Inside a right-angle gearbox, this part takes torque from a helical wheel and hands it on through a spiral bevel mesh. Distances run from the point where the two bevel axes cross.
- Bevel mate: 39 teeth, module 4.5 at the heel, 26 mm face, 25° left-hand spiral, 22.5° pressure angle in the transverse section, profile shift -0.33, cone distance 93.2 mm. Ratio 2.79.
- Two taper roller bearings, 40 mm bore; the backs of their inner rings lie at 92 and 170 mm. A 32 mm spacer, ground to set the preload, keeps the rings apart.
- Helical wheel: 35 mm bore, from 170 to 218 mm, with a key 10 x 8 x 32 mm.
- A 7 mm locknut, M30 x 1.5, clamps wheel and bearings from 218 mm.
- 97 N m, 280 N m at peak, both ways, 787 rpm, in oil.
- Available are lathes, mills and cylindrical grinders, but no gear grinder or bevel gear machine.
- 300 are needed a year.

The ratio gives 14 teeth. At the toe their root circle is only about 41 mm across. A separate pinion bored for a 40 mm shaft would have almost no metal left under the teeth, so pinion and shaft are one piece, 165 mm long.

It is turned from 16MnCr5. The teeth are milled one by one with a ball cutter on a dividing head, then case-hardened and lapped with their wheel. The cutter leaves a fully round root. Each flank falls away by 0.015 mm at toe and heel, so that the teeth bear in their middle even if the shafts give a little. A shift of +0.33 matches the wheel's.

Behind the teeth a shoulder at 92 mm takes the first bearing. The 40.02 mm seat ends at 168 mm, 2 mm short of the second bearing's back, so the wheel's hub presses on the ring and not on the shaft. The wheel's seat is 35.04 mm. A relief groove 3.5 mm wide ends the thread inside the wheel, so the nut can pull tight.

The inner corners at 92 and 168 mm have a 1 mm radius, as a grinding wheel can't leave them sharp, and sharp ones would raise the stress there. The bearing's own corner clears up to 1.5 mm, and the radius at 168 mm ends 1 mm short of the wheel's hub.

The part in CadQuery (millimetres):

```python
"""Bevel pinion shaft."""

import math
import cadquery as cq

PINION_TEETH, WHEEL_TEETH = 14, 39
PINION_SHIFT, PINION_HAND = 0.33, 1
BEVEL_MODULE, BEVEL_FACE, BEVEL_SPIRAL, BEVEL_PRESSURE, BEVEL_THINNING = 4.5, 26, 25, 22.5, 0.12  # at the heel, across the teeth
BEVEL_CROWN = 0.015  # each flank falls away by so much at toe and heel, so that the teeth bear in their middle
BEVEL_ADDENDUM, BEVEL_DEDENDUM, BEVEL_FILLET = 0.85, 1.1, 0.37  # in modules
BEVEL_REACH = BEVEL_MODULE * math.hypot(PINION_TEETH, WHEEL_TEETH) / 2
BEVEL_CONE = math.atan2(PINION_TEETH, WHEEL_TEETH)
PRESS = 0.02
SHRINK = 0.04
KEY_WIDTH, KEY_HEIGHT, KEY_LENGTH, KEY_IN_SHAFT = 10, 8, 32, 5  # DIN 6885 A
KEY_SHAFT, KEY_AT = 35, 194  # at: its middle along the shaft
KEY_EDGE = 0.5  # the keys' chamfer, and the radius in their seats
BEARING_BORE = 40  # 32208
CENTRE_D = 6.7  # DIN 332
PINION_BACK = 92
FIRST_HUB = 170
FIRST_SEAT_END = 214
PINION_END = 227
PINION_FILLET = 1  # the ground radius at the bearing's shoulder and at the step to the wheel's seat
PINION_EDGE = 1  # the chamfer on the outer corners
NUT_D = 30


def involute(base, radius):
    angle = math.acos(min(base / radius, 1))
    return math.tan(angle) - angle


def bevel_point(reach, height):
    """(radius, z) at reach from the apex, and height over the pitch cone."""
    return (
        reach * math.sin(BEVEL_CONE) + height * math.cos(BEVEL_CONE),
        reach * math.cos(BEVEL_CONE) - height * math.sin(BEVEL_CONE),
    )


def bevel_tips():
    """The tip cone at the toe and at the heel."""
    return [bevel_point(r, BEVEL_MODULE * (BEVEL_ADDENDUM + PINION_SHIFT) * r / BEVEL_REACH) for r in (BEVEL_REACH - BEVEL_FACE, BEVEL_REACH)]


def bevel_plane(reach):
    """The plane across a tooth space at reach from the apex; its Y points out of the pitch cone."""
    turn = PINION_HAND * math.tan(math.radians(BEVEL_SPIRAL)) * math.log(reach / (BEVEL_REACH - BEVEL_FACE / 2)) / math.sin(BEVEL_CONE)
    line = cq.Vector(math.sin(BEVEL_CONE) * math.cos(turn), math.sin(BEVEL_CONE) * math.sin(turn), math.cos(BEVEL_CONE))
    return cq.Plane(origin=line * reach, xDir=(math.sin(turn), -math.cos(turn), 0), normal=line)


def bevel_flank():
    """One flank of a tooth space at the heel as (across, height), from its fillet to beyond the tip, and the root's height."""
    pitch, angle = BEVEL_REACH * math.tan(BEVEL_CONE), math.radians(BEVEL_PRESSURE)
    base, root = pitch * math.cos(angle), -BEVEL_MODULE * (BEVEL_DEDENDUM - PINION_SHIFT)
    half = (BEVEL_MODULE * (math.pi / 2 - 2 * PINION_SHIFT * math.tan(angle)) + BEVEL_THINNING) / 2 / pitch - involute(base, pitch)
    foot, top = pitch + root + BEVEL_MODULE * BEVEL_FILLET, pitch + BEVEL_MODULE * (BEVEL_ADDENDUM + PINION_SHIFT) + 1.5
    radii = [foot + (top - foot) * k / 6 for k in range(7)]
    return [(r * math.sin(half + involute(base, r)), r * math.cos(half + involute(base, r)) - pitch) for r in radii], root


def bevel_crown(reach):
    return BEVEL_CROWN * (2 * (BEVEL_REACH - reach) / BEVEL_FACE - 1) ** 2


def bevel_gap():
    """One spiral tooth space, with a fully round root, lofted from beyond the toe to beyond the heel."""
    flank, root = bevel_flank()
    sections = []
    for k in range(6):
        reach = BEVEL_REACH - BEVEL_FACE - 5 + k * (BEVEL_FACE + 8) / 5
        size = reach / BEVEL_REACH
        right, left = [[(side * (x * size + bevel_crown(reach)), y * size) for x, y in flank] for side in (1, -1)]
        section = (
            cq.Workplane(bevel_plane(reach))
            .spline(right)
            .lineTo(*left[-1])
            .spline(left[-2::-1], includeCurrent=True)
            .threePointArc((0, root * size), right[0])
            .wire()
        )
        sections.append(section.val())
    return cq.Solid.makeLoft(sections)


def centre_hole(z, direction):
    """The 60 degree centre on which a shaft is ground."""
    depth = CENTRE_D / 2 / math.tan(math.radians(30))
    return cq.Solid.makeCone(CENTRE_D / 2, 0, depth, cq.Vector(0, 0, z), cq.Vector(0, 0, direction))


PINION_TOE, PINION_HEEL = bevel_tips()
PINION_ROOT = bevel_point(BEVEL_REACH, -5)
BEARING_R = (BEARING_BORE + PRESS) / 2
SEAT_R = (KEY_SHAFT + SHRINK) / 2

shaft = (
    cq.Workplane("XZ")
    .moveTo(0, PINION_TOE[1])
    .lineTo(*PINION_TOE)
    .lineTo(*PINION_HEEL)
    .lineTo(*PINION_ROOT)
    .lineTo(PINION_ROOT[0], PINION_BACK)
    .lineTo(BEARING_R + PINION_FILLET, PINION_BACK)
    .tangentArcPoint((-PINION_FILLET, PINION_FILLET))
    .lineTo(BEARING_R, FIRST_HUB - 2 - PINION_EDGE)
    .lineTo(BEARING_R - PINION_EDGE, FIRST_HUB - 2)
    .lineTo(SEAT_R + PINION_FILLET, FIRST_HUB - 2)
    .tangentArcPoint((-PINION_FILLET, PINION_FILLET))
    .lineTo(SEAT_R, FIRST_SEAT_END - PINION_EDGE)
    .lineTo(SEAT_R - PINION_EDGE, FIRST_SEAT_END)
    .lineTo(NUT_D / 2, FIRST_SEAT_END)
    .lineTo(NUT_D / 2, PINION_END - PINION_EDGE)
    .lineTo(NUT_D / 2 - PINION_EDGE, PINION_END)
    .lineTo(0, PINION_END)
    .close()
    .revolve(360, (0, 0, 0), (0, 1, 0))
)

key_seat = (
    cq.Workplane(cq.Plane(origin=(KEY_SHAFT / 2 - KEY_IN_SHAFT, 0, KEY_AT), xDir=(0, 0, 1), normal=(1, 0, 0)))
    .slot2D(KEY_LENGTH, KEY_WIDTH)
    .extrude(KEY_HEIGHT)
    .faces("<X")
    .edges()
    .fillet(KEY_EDGE)
)

thread_relief = (
    cq.Workplane("XY", origin=(0, 0, FIRST_SEAT_END))
    .circle((NUT_D + 1) / 2)
    .circle((NUT_D - 2.3) / 2)
    .extrude(3.5)
)

shaft = (
    shaft.cut(key_seat)
    .cut(thread_relief)
    .cut(cq.Workplane(obj=centre_hole(PINION_TOE[1], 1)))
    .cut(cq.Workplane(obj=centre_hole(PINION_END, -1)))
)

gaps = cq.Workplane("XY").polarArray(0, 0, 360, PINION_TEETH).eachpoint(bevel_gap())

result = shaft.cut(gaps)
```
